Behind each visible drawer front of a clothes chest is a structural wall that ties the box together and carries that front.

Datum: centre of the outer face; x across, y up, z into the drawer; mm.

- Height 140.
- Box sides: inner faces 821.8 apart, each with a full-height dado 6.2 wide and 6 deep. The dados take z 6 to 12 of this wall and set the box's width.
- Drawer bottom, 6 thick: underside at y −60, edge at z 6.5.
- Visible front: bears on the outer face, held by four 4 × 25 screws with 13 mm washer heads at x ±320, y ±32, which must enter it by 12 to 14.
- The front must shift at least 1 mm any way to even out its gaps.
- Worst load: 267 N down, 38 ahead of the outer face.
- 7,500 a year.

A 25 mm screw that enters the front by about 13 mm leaves 12 mm for this wall, so it is 12 mm plywood, sawn, routed and varnished.

It is 833.8 mm long and bottoms in both dados. The shoulders stand 0.2 mm clear of the sides, so the tongue ends alone set the box's width. Each tongue is the inner 6 mm of the wall, left by a rebate on the outer face.

The groove for the drawer bottom is 6.5 mm high and 6 mm deep, half the thickness. It runs right through for simple routing, and removes that much of each tongue's 140 mm height.

The four screw holes are 7 mm, so the front can shift 1.5 mm any way, and the washer heads still lap the hole's edge by 1.5 mm at the extreme. Friction holds the setting; whether it also does so under the 267 N is to be tested. The worst load tips the front with 267 × 38 = 10 N·m, which puts only about 44 N of extra pull on each upper screw.

The model, in FreeCAD:

```python
"""Box front."""

import FreeCAD as App
import Part
from FreeCAD import Vector

WIDTH = 914
EDGE_R = 1
BOARD = 18
INNER_W = WIDTH - 2 * BOARD
FIT = 0.2  # room for glue in a housing
TONGUE_T = 6
SLIDE_DEEP = 12.7
SLIDE_PLAY = 0.4  # 0.25 once coated, of the 0.5 a side that a slide takes up
END_T, SIDE_T, BOX_H = 12, 15, 140
BOX_W = INNER_W - 2 * (SLIDE_DEEP + SLIDE_PLAY)
GROOVE_W, GROOVE_D = 6.5, 6  # for the bottom; the corners' dados are as deep
WEB = SIDE_T - GROOVE_D  # the ends' tongues bottom on this routed web, so the sheet's thickness doesn't alter the box's width
END_L = BOX_W - 2 * WEB
SHOULDER = END_L / 2 - GROOVE_D - FIT
BASE_UP = 10
ADJUST_HOLE = 7  # lets a front be shifted until its gaps are even


def row(count, pitch, middle=0):
    return [middle + (k - (count - 1) / 2) * pitch for k in range(count)]


FRONT_SCREWS = [(x, y) for x in row(2, 640) for y in row(2, 64)]
BOX_GROOVE = BASE_UP + GROOVE_W / 2 - BOX_H / 2


def box_wall(length, thickness):
    """A grooved board, its outer face on z = 0 and its top edge toward +y."""
    groove = Part.makeBox(
        length, GROOVE_W, GROOVE_D,
        Vector(-length / 2, BOX_GROOVE - GROOVE_W / 2, thickness - GROOVE_D),
    )
    board = Part.makeBox(length, BOX_H, thickness, Vector(-length / 2, -BOX_H / 2, 0))
    top_edges = [
        e for e in board.Edges
        if e.BoundBox.YMin > BOX_H / 2 - 0.1 and e.BoundBox.XLength > 1
    ]
    return board.makeFillet(EDGE_R, top_edges).cut(groove)


def make_box_back():
    rebate_l = END_L - 2 * SHOULDER
    rebates = [  # a rebate at each end leaves the tongue
        Part.makeBox(
            rebate_l, BOX_H, END_T - TONGUE_T,
            Vector(x - rebate_l / 2, -BOX_H / 2, 0),
        )
        for x in row(2, END_L)
    ]
    return box_wall(END_L, END_T).cut(rebates)


screw_holes = [
    Part.makeCylinder(ADJUST_HOLE / 2, END_T, Vector(x, y, 0))
    for x, y in FRONT_SCREWS
]

result = make_box_back().cut(screw_holes)
Part.show(result)
```
